This part links a lead screw to the plunger of a glass syringe, and is guided by one rail block. From the centre of the block's face, x right, y forward, z up, in mm: the block has M3 threads, 3 deep, at x ±7.5, z ±8. The screw, 8 mm thick, runs upright at x 23, y 20; its nut has an M12 x 1 thread 15 long and a flange that rests on top. The syringe's axis is at x 68, y 20; the plunger's button, 6 thick, hangs on a shoulder screw, 5 x 7.5 with an M4 thread, at z 0. An inductive switch at x 45, its face at y -0.6, with a reach of 2.5 mm on steel and about 1 mm on aluminium, must sense the part's top edge at z 12; a stop under it meets its lower edge at z -24. Force is 100 N, 200 at most. One a pump, 100 a year.

Screw and plunger are 45 mm apart, so the part is a short beam, and its height along the force gives the strength. It is milled from 6061.

Switch and stop set the height: 36 mm. At the arm beside the nut, 200 N acts 36 mm out: 7,200 N·mm on 16.25 x 36 mm, or 2 MPa. Between nut and block the metal is only 9.5 mm thick, and carries the whole offset of 45 mm: 9,000 N·mm on 9.5 x 36 mm, or 4.4 MPa, still little for 6061. The guide sees more. At 100 N the offset makes 4.5 N·m on the rail block, about 100 N of side load on each of its four M3 screws.

The back is one flat face. It lies on the rail block and runs on to the right, so it also passes the switch at 0.6 mm, and no flag is needed.

Over the block the metal is 9.5 mm thick, so M3 x 12 screws reach 2.5 mm into it. A boss round the screw is threaded M12 x 1 from above, with a 9 mm hole below. The button's seat lies at y 16.25, which centres the 7.5 mm shoulder on the syringe's axis.

The model, in CadQuery:

```python
"""Plunger carriage. The brief's datum, the centre of the rail block's face, lies at (0, 12, 57) here."""

import cadquery as cq

CLEARANCE = {3: 3.4, 4: 4.5, 5: 5.5}
RAIL_9_TOP, RAIL_9_ALONG, RAIL_9_ACROSS = 10, 16, 15
PIVOT_5 = (5, 7.5, 4, 4.5, 9, 3)
NUT_THREAD = 12
PUMP_FACE = 3
PUMP_AXIS_Y = 32
PUMP_RAIL_Y = PUMP_FACE - 1
PUMP_SCREW_X = 23
SYRINGE_X = 68
PUMP_Z = 57
PUMP_CARRIAGE = (-24, 12)
BUTTON_SEAT = PUMP_AXIS_Y - PIVOT_5[1] / 2

seat, z = PUMP_RAIL_Y + RAIL_9_TOP, [PUMP_Z + k for k in PUMP_CARRIAGE]  # the seat's face also passes the home sensor
middle = sum(z) / 2

carriage = (
    cq.Workplane("XY", origin=(0, 0, z[0]))
    .polyline([
        (-12, seat),
        (SYRINGE_X + 7, seat),
        (SYRINGE_X + 7, BUTTON_SEAT),
        (PUMP_SCREW_X + 9, BUTTON_SEAT),
        (PUMP_SCREW_X + 9, PUMP_AXIS_Y + 9),
        (PUMP_SCREW_X - 9, PUMP_AXIS_Y + 9),
        (PUMP_SCREW_X - 9, seat + 9.5),
        (-12, seat + 9.5),
    ])
    .close()
    .extrude(z[1] - z[0])
)
carriage = carriage.edges(cq.selectors.NearestToPointSelector((PUMP_SCREW_X + 9, BUTTON_SEAT, middle))).fillet(6.5)
carriage = carriage.edges("|Z and >Y").fillet(3)
carriage = carriage.edges(cq.selectors.NearestToPointSelector((PUMP_SCREW_X - 9, seat + 9.5, middle))).fillet(4.2)

carriage = (
    carriage
    .copyWorkplane(cq.Workplane("XY", origin=(PUMP_SCREW_X, PUMP_AXIS_Y, z[1])))
    .cboreHole(9, NUT_THREAD, 20)
    .copyWorkplane(cq.Workplane("XZ", origin=(0, seat + 9.5, PUMP_Z)))
    .rarray(RAIL_9_ACROSS, RAIL_9_ALONG, 2, 2)
    .circle(CLEARANCE[3] / 2)
    .cutBlind(12)
    .copyWorkplane(cq.Workplane("XZ", origin=(SYRINGE_X, BUTTON_SEAT, PUMP_Z)))
    .circle(PIVOT_5[2] / 2)
    .cutBlind(8)
)

result = carriage
```
